The elevon of a survey drone turns on a long wire. At the elevon's inboard end the wire runs in a brass bush, 3 mm outside and 4.6 mm long, and this part holds that bush in the fixed wing. It also closes the end of the cut-out in which the elevon moves.

The hinge axis is the datum. A 2 mm plywood web stands parallel to it, its rear face 12 mm ahead. The cut-out ends 2 mm beyond the elevon, and from there the upper and lower wing skins run on inboard to the trailing edge, as in the lines data. The elevon reaches 58.6 mm aft of the axis and swings 20° each way.

When the servo stalls at full throw, about 47 N lands on this bush, mostly fore and aft. Two per aircraft, 300 a year.

A flat rib square to the hinge axis does both jobs. I mill its outline from 3 mm ABS sheet and drill the bush hole to 3.1 mm in the same clamping, so that it sits true to the edges. The sheet must not go under a laser: ABS melts and burns there, and gives off hydrogen cyanide.

Bearing pressure is 47 / (3 x 3) = 5.2 MPa, low for ABS. The bush is longer than the rib is thick and stands out on the inboard side, away from the elevon.

The front edge butts against the web with 0.05 mm for glue. The upper and lower edges follow the skins, less a 0.15 mm glue line, so fore-and-aft load goes into web and skins together. The rib ends 56 mm aft of the axis, where it is still 2.3 mm high. If it ended at 48 mm, the end of the cut-out would stay open behind it for about 11 mm, 5.6 mm high at the rib, and let rain into the wing. The skins meet 2.7 mm behind the rib, on a bead of thickened epoxy. Run this bead right up to the rib as the skins are closed, so that it fills the last corner.

The part in build123d (millimetres):

```python
"""Inner hinge rib."""

import functools
import math
from bisect import bisect
from build123d import *

BOND = 0.15
THIN = 2
POD = [(0, 84, 80, 84, 2), (85, 84, 80, 84, 2), (200, 84, 82, 85, 2.3), (350, 84, 84, 80, 2.5), (500, 84, 78, 70, 2.5),
       (620, 80, 65, 60, 2.5), (720, 71, 52, 51, 2.4), (810, 55, 45, 45, 2.1), (890, 40, 40, 40, 2), (980, 23, 34, 34, 2)]
NOSE_R, POD_END, TAIL_R, BLEND = 84, 890, 50, 16
LEAD = [(0, 68), (80, 112), (120, 164), (160, 211), (240, 272), (300, 303), (350, 322), (480, 359), (620, 404), (760, 462), (880, 532), (1070, 680)]
TRAIL_X, TRAIL_FILLET, TRAIL_FILLET_Y, TRAIL_SWEEP = 732, 62, 125, 11
JOINT_Y = 350
FULL_NOSE, FULL_TAIL, CAMBER, REFLEX = 0.155, 0.04, 0.12, 0.8  # a reflexed section, 11% thick
ELEVON_Y = 678
ELEVON_LONG = 600
ELEVON_AFT = 58
ELEVON_GAP = 2
HINGE_WEB = -13
ELEVON_RIB = 3
GUIDE_HOLE = 3.1
CUT = Mode.SUBTRACT


def tan(degrees):
    return math.tan(math.radians(degrees))


def cos(degrees):
    return math.cos(math.radians(degrees))


def steps(first, last, count):
    return [first + (last - first) * k / count for k in range(count + 1)]


def fair(rows, column=1):
    """A batten through one column of a table of offsets."""
    xs, vs = [r[0] for r in rows], [r[column] for r in rows]
    h, m = [b - a for a, b in zip(xs, xs[1:])], [0.0] * len(rows)
    for _ in range(40):
        for i in range(1, len(h)):
            m[i] = (6 * ((vs[i + 1] - vs[i]) / h[i] - (vs[i] - vs[i - 1]) / h[i - 1]) - h[i - 1] * m[i - 1] - h[i] * m[i + 1]) / (2 * (h[i - 1] + h[i]))

    @functools.cache
    def batten(x):
        i = min(max(bisect(xs, x) - 1, 0), len(h) - 1)
        b = (x - xs[i]) / h[i]
        a = 1 - b
        return a * vs[i] + b * vs[i + 1] + ((a**3 - a) * m[i] + (b**3 - b) * m[i + 1]) * h[i] ** 2 / 6

    return batten


def ramp(value, radius):
    """max(value, 0) with its corner rounded."""
    return radius * math.log1p(math.exp(value / radius)) if value < 30 * radius else value


lead = fair([(-y, x) for y, x in LEAD[:0:-1]] + LEAD)
pod_width, pod_height, pod_depth, pod_fullness = (fair(POD, k) for k in (1, 2, 3, 4))


def trail(y):
    return TRAIL_X + TRAIL_FILLET * math.exp(-((y / TRAIL_FILLET_Y) ** 2)) + ramp(abs(y) - JOINT_Y, 15) * tan(TRAIL_SWEEP)


def aerofoil(x, front, back):
    """The camber line's height and the square of half the thickness."""
    u = min(max((x - front) / (back - front), 0), 1)
    return CAMBER * (back - front) * u * (1 - u) * (REFLEX - u), (x - front) * (back - x) * (FULL_NOSE + (FULL_TAIL - FULL_NOSE) * u) ** 2


def off(x, y, z):
    """About how far a point lies outside the lines: the wing and the pod, filleted into each other."""
    front, back = lead(y), trail(y)
    camber, square = aerofoil(x, front, back)
    core = ramp(square, 40)
    wing = math.sqrt((z - camber) ** 2 + core - square + max(front - x, x - back, 0) ** 2) - math.sqrt(core)
    wide, high, n = pod_width(x), (pod_height if z > 0 else pod_depth)(x), pod_fullness(x)
    ends = max(1 - x / NOSE_R, 0) + max(x - POD_END - 10, 0) / TAIL_R
    pod = (math.hypot(ends, (abs(y / wide) ** n + abs(z / high) ** n) ** (1 / n)) - 1) * wide
    return wing - ramp(wing - pod, BLEND)


def crossing(distance, inside, outside):
    for _ in range(22):
        middle = (inside + outside) / 2
        inside, outside = (middle, outside) if distance(middle) < 0 else (inside, middle)
    return (inside + outside) / 2


def seen_from(place):
    """off() in the coordinates of a place."""
    plane = Plane(place)
    rows = list(zip(plane.origin, plane.x_dir, plane.y_dir, plane.z_dir))
    return lambda u, v, w: off(*(o + u * a + v * b + w * c for o, a, b, c in rows))


def band(outer, inner):
    return Wire([outer, Edge.make_line(outer @ 1, inner @ 1), inner, Edge.make_line(inner @ 0, outer @ 0)])


def upright(x, y, heading):
    """A plate on edge: its x runs along the heading, its y points up."""
    return Pos(x, y, 0) * Rot(0, 0, heading) * Rot(90, 0, 0)


HINGE_X = TRAIL_X + (ELEVON_Y - JOINT_Y) * tan(TRAIL_SWEEP) - ELEVON_AFT / cos(TRAIL_SWEEP)
HINGE = Pos(HINGE_X, ELEVON_Y, 0) * Rot(0, 0, -TRAIL_SWEEP)  # in the panel: y along the elevon's axis
END_RIB_ALONG = ELEVON_LONG / 2 + ELEVON_GAP + ELEVON_RIB / 2


def holes(centres, d):
    with Locations(*centres):
        Circle(d / 2, mode=CUT)


def headroom(place, wide, u, side):
    """How far a plate can reach up or down under the skin and its glue."""
    lines = seen_from(place)
    return min(side * crossing(lambda v: lines(u + du, v, w), 0, side * 120) for du in (-BOND, BOND) for w in (-wide / 2 - BOND / 2, wide / 2 + BOND / 2)) - BOND


def rib_edge(place, wide, us, side, inset=0.0):
    """The edge of a plate that stands under the skin."""
    return Edge.make_spline([(u, side * (headroom(place, wide, u, side) - inset)) for u in us])


def rib_outline(place, wide, us, inset=0.0):
    return Face(band(rib_edge(place, wide, us, -1, inset), rib_edge(place, wide, us, 1, inset)))


def plate(sketch, thick):
    with BuildPart() as part:
        extrude(sketch, thick / 2, both=True)
    return part.part


along = -END_RIB_ALONG

with BuildSketch() as rib:
    add(rib_outline(HINGE * upright(0, along, 0), ELEVON_RIB, steps(HINGE_WEB + THIN / 2 + 0.05, ELEVON_AFT - 2, 8)))  # aft to the trailing edge's bead of epoxy
    holes([(0, 0)], GUIDE_HOLE)

result = plate(rib.sketch, ELEVON_RIB)
```
